- Outer side wall of a track frame on a stair-climbing carrier. An inner wall stands 47.6 mm away, and the track runs between them.
- Positions are in mm, back and up from the front end's centre (0, 0).
- Idler axle, 15 mm: slides from -5 to 9 at height 0. Its tensioner's 10 mm spigot: (48, 0).
- Bend roller bolt, M10: (784, 0).
- Deck pivot sleeve, 20 mm: (757, 80).
- Drive bearing ring, 31 mm: (981.4, 138.2). Peak track pull 3.3 kN.
- M4 cover threads: (6, 44), (374.5, 41.7), (721.5, 39.6), (882.0, 110.2), (994.1, 173.3).
- Sensor bracket: M5 at (504, 3), M4 at (486.6, 11.9); its lead passes at (516, -11).
- A hex key must reach a screw at (526, 14).
- The track's running face lies 46.5 mm below the axes. The track is 6.4 mm thick between its lugs, and beside a wheel a stair nose can push it in by 9 mm. Stair noses, up to 662 mm apart, load the wall with 1.2 kN midway.
- Wet, gritty use. 600 a year.

The wall is a flat beam with many holes in fixed places, so I laser-cut it from 2.66 mm S355. At 91 mm deep it sees 1,200 x 662/4 over 2.66 x 91²/6, about 54 MPa. The M4 nut's hole at (374.5, 41.7) lies close to the top edge and can come midway between noses; the section left there sees about 66 MPa, far below the steel's 355 MPa.

Round the wheels the lower edge has a radius of 45 mm. That is 1.5 mm inside the running face, so where a wheel backs the track, the track meets the stair and the plate doesn't. Beside a wheel 45 mm would fail: a nose between two lugs can push the track in until it stands 46.5 + 6.4 - 9 = 43.9 mm below the axes, and the plate's edge would strike it 1.1 mm before that. So from 20 mm beside each axis the edge runs 42 mm below the line of the axes, which leaves 1.9 mm. The rear end keeps its 45 mm for the M4 nut at (994.1, 173.3): it has 7.7 mm from its centre to the edge, and a radius of 42 mm would leave 4.7 mm, too little to press a nut in. The inner wall meets the same noses, so I ask its designer for the same 42 mm. An ear of 25 mm radius leaves 15 mm of metal round the pivot hole.

The axle gets a slot 15.3 mm wide. The M4 and M5 places are holes for pressed-in nuts, because 2.66 mm is too thin for a lasting thread. The key hole is 10.5 mm.

The bearing seat is bored and the pivot hole reamed after the frame is welded, in line with the inner wall; laser-cut holes would be pulled out of line by the weld. Even if it took the whole 3.3 kN, the ring would press on its seat with 3,300/(31 x 2.66) = 40 MPa.

The part in CadQuery (millimetres):

```python
"""Outer plate."""

import math
import cadquery as cq

CLINCH = {3: (4.2, 6.3, 1.5), 4: (5.4, 7.9, 2), 5: (6.4, 8.7, 2)}  # hole, body and height of self-clinching nuts
FINE_EDGE = 0.3
PLATE_T = 2.66
PLATE_R = 45
PLATE_LOW, LOW_FROM = 42, 20  # lower edge from that far beside each axis, where a stair nose can push the track in to 43.9
BEND_U, UPSWEEP_ANGLE, DRIVE_S = 784, 35, 241
PIVOT = (757, 80)
PLATE_TOP, EAR_TOP, EAR_R, PIVOT_EAR_R = 49, 68, 18, 25
PLATE_TURN = 15  # the side plates are drawn askew, as their frame lies on the mill's table
AXLE_SLOT = (-5, 9)  # 10 to tighten the track, 4 to slip it on
BLOCK_BOLT_U = 48
BLOCK_BOSS_D = 10
RING_D = 31
COVER_LEAN = -0.35
COVER_AT = (6, 44)
COVER_SCREWS = (0, 368.5, 715.5)
HOOD_HOLLOW_S = 88
HOOD_SCREWS_SN = ((143.5, 34), (271.5, 21.5))
SENSOR_AT = (504, 3)
SENSOR_AIM = -27
QUADRANT_SLOT_R = 19.5
OUTER_LEAD_HOLE = (516, -11)
GROMMET_HOLE = 8
LEG_AT = (526, 14)


def polar(r, angle, centre=(0, 0)):
    return centre[0] + r * math.cos(math.radians(angle)), centre[1] + r * math.sin(math.radians(angle))


def swing(point, angle, centre=(0, 0)):
    """A point given about centre, turned by angle."""
    return polar(point[1], angle + 90, polar(point[0], angle, centre))


def upsweep(s, n):
    return swing((s, n), UPSWEEP_ANGLE, (BEND_U, 0))


def heading(a, b):
    """Direction of the straight from circle a to circle b; a positive radius is passed anticlockwise."""
    return math.degrees(math.atan2(b[1] - a[1], b[0] - a[0]) + math.asin((a[2] - b[2]) / math.dist(a[:2], b[:2])))


def wraps(circles):
    """For each circle of a closed loop: itself, the heading on arrival, and the angle of wrap."""
    for before, c, after in zip([circles[-1], *circles], circles, [*circles[1:], circles[0]]):
        way, turn = heading(before, c), heading(c, after) - heading(before, c)
        yield c, way, turn % 360 if c[2] > 0 else -(-turn % 360)


def taut(*circles):
    """The plate inside a string drawn tight round circles (x, y, r) and sharp corners (x, y)."""
    stops = [[polar(c[2], way - 90 + f * turn, c) for f in (0, 0.5, 1)] for c, way, turn in wraps([(*c, 0)[:3] for c in circles])]
    string = cq.Workplane("XY").moveTo(*stops[0][2])
    for start, middle, end in [*stops[1:], stops[0]]:
        string = string.lineTo(*start)
        if math.dist(start, middle) > 1e-6:
            string = string.threePointArc(middle, end)
    return string.close().extrude(PLATE_T)


DRIVE = upsweep(DRIVE_S, 0)
COVER_HOLES = [swing((u, 0), COVER_LEAN, COVER_AT) for u in COVER_SCREWS]
HOOD_HOLES = [upsweep(*at) for at in HOOD_SCREWS_SN]
QUADRANT_SCREW = polar(-QUADRANT_SLOT_R, SENSOR_AIM, SENSOR_AT)
OUTER_NUTS = [*COVER_HOLES, *HOOD_HOLES, QUADRANT_SCREW]
SLEEVE_END_D = 20

sheet = taut((0, 0, PLATE_R), (BEND_U, 0, PLATE_R)).union(taut((BEND_U, 0, PLATE_R), (*DRIVE, PLATE_R)))
for start, run, angle in ((0, BEND_U, 0), (BEND_U, DRIVE_S, UPSWEEP_ANGLE)):  # room for stair noses between the wheels
    room = (0, PLATE_LOW - 2 * PLATE_R), (run, PLATE_LOW - 2 * PLATE_R), (run - LOW_FROM, -PLATE_LOW), (LOW_FROM, -PLATE_LOW)
    sheet = sheet.cut(taut(*[swing(p, angle, (start, 0)) for p in room]))
sheet = sheet.union(
    taut((0, 0), (BEND_U, 0), DRIVE, (*upsweep(DRIVE_S - 20, PLATE_TOP - 10), 10), (*upsweep(HOOD_HOLLOW_S, PLATE_TOP + 30), -30), (*PIVOT, PIVOT_EAR_R),
         (PIVOT[0] - PIVOT_EAR_R - 8, PLATE_TOP + 8, -8), (5 * EAR_R, PLATE_TOP + 8, -8), (3 * EAR_R, EAR_TOP - EAR_R, EAR_R), (EAR_R, EAR_TOP - EAR_R, EAR_R))
)
sheet = sheet.cut(taut(*[(u, 0, 15.3 / 2) for u in AXLE_SLOT]))

# The outline and the axle slot are chamfered, the round holes stay sharp
sheet = sheet.faces("|Z").edges().chamfer(FINE_EDGE)

# The hole at LEG_AT lets a key reach the leg stub's screw, and lies behind the sensor
for d, places in (
    (CLINCH[4][0], OUTER_NUTS),
    (CLINCH[5][0], [SENSOR_AT]),
    (BLOCK_BOSS_D + 0.3, [(BLOCK_BOLT_U, 0)]),
    (GROMMET_HOLE, [OUTER_LEAD_HOLE]),
    (10.5, [(BEND_U, 0), LEG_AT]),
    (SLEEVE_END_D, [PIVOT]),
    (RING_D, [DRIVE]),
):
    sheet = sheet.cut(cq.Workplane("XY").pushPoints(places).circle(d / 2).extrude(PLATE_T))

result = sheet.rotate((0, 0, 0), (0, 0, 1), PLATE_TURN)
```
